Design the shaft that takes a motor's torque, up to 4 N m in both directions, to a toothed-belt pulley. From the belt's middle plane, the pulley's hub reaches 12.45 mm each way; its bore is 14 mm, with a keyway for a 5 x 5 x 16 mm key. Two bearings of 12 mm bore and 8 mm width start 12.5 mm to either side. On one side a coupling grips a plain 12 mm end that finishes 50 mm from the middle plane; on the other the shaft must stay inside its housing. The belt pulls sideways with up to 765 N. Yearly need: 2,000.

C45 is turned, the keyway milled and the seats ground. A middle section 25 mm long and 13.98 mm across carries the pulley and forms a 1 mm shoulder for each bearing, so no rings or spacers are needed.

The bearing seats are 12.01 mm for a light press fit. The coupling's end is 11.99 mm, so the coupling slides on and the bearing passes over that end freely. On the closed side the shaft stops 0.5 mm beyond its bearing.

Torsion in the 12 mm section is 4,000 / 339 = 12 MPa. Belt pull bends the middle with 383 N x 16.5 mm = 6.3 N m. Taking only the 11 mm left under the 3 mm deep keyway, that is 6,300 / 131 = 48 MPa, low for C45 even when it reverses each turn. The key carries 4,000 / 7 = 570 N. A small centre hole is drilled in the coupling's end.

CAD program (build123d, mm):

```python
"""Input shaft."""

from functools import cache
from math import radians, tan
from build123d import *

WIDTH = 50
EDGE, LEAD_IN = 0.4, 0.3                     # broken edges; lead-ins on small seats
POINT = 140                                  # drill points
SHAFT_D, SHAFT_OUT, SHAFT_FIT = 12, 25, 0.02
CENTRE_HOLE_D, CENTRE_HOLE_L = 3, 5
HUB_D, HUB_L = 14, 25
KEY_W = 5
KEY_L = 16
KEY_SUNK = 3
BEARING_W = 8
SEAT_Y = HUB_L / 2 + BEARING_W
JOURNAL_Y = SEAT_Y + 0.5
UP = (Align.CENTER, Align.CENTER, Align.MIN)


@cache
def drilled(d, depth, mouth=0, top_d=0, top_depth=0):
    """What a drill takes out below z = 0, with its point; top_d and top_depth: a thread or reamed length; mouth: its countersink."""
    r, top = d / 2, (top_d or d) / 2
    rim = [(top + 2 * mouth, mouth), (top, -mouth)] if mouth else [(top, 0)]
    step = [(top, -top_depth), (r, -top_depth)] if top_d else []
    with BuildPart() as hole:
        with BuildSketch(Plane.XZ):
            Polygon((0, mouth), *rim, *step, (r, -depth), (0, -depth - r / tan(radians(POINT / 2))), align=None)
        revolve(axis=Axis.Z)
    return hole.part


JOURNAL_D, STUB_D, HUB_FIT_D = SHAFT_D + SHAFT_FIT / 2, SHAFT_D - SHAFT_FIT / 2, HUB_D - SHAFT_FIT
STUB_END = WIDTH / 2 + SHAFT_OUT
stub = True

with BuildPart() as shaft:
    Cylinder(JOURNAL_D / 2, 2 * JOURNAL_Y)
    if stub:
        Cylinder(STUB_D / 2, STUB_END, align=UP)
    ends = shaft.edges().filter_by(GeomType.CIRCLE).group_by(Axis.Z)
    chamfer(ends[0] + ends[-1], EDGE)
    hub = Cylinder(HUB_FIT_D / 2, HUB_L, mode=Mode.PRIVATE)
    add(hub.chamfer(LEAD_IN, None, hub.edges().filter_by(GeomType.CIRCLE)))
    if stub:
        with BuildSketch(Plane.YZ.offset(HUB_D / 2 - KEY_SUNK)):
            SlotOverall(KEY_L, KEY_W, rotation=90)
        extrude(amount=KEY_W, mode=Mode.SUBTRACT)
        with Locations((0, 0, STUB_END)):
            add(drilled(CENTRE_HOLE_D, CENTRE_HOLE_L, LEAD_IN), mode=Mode.SUBTRACT)

result = shaft.part
```
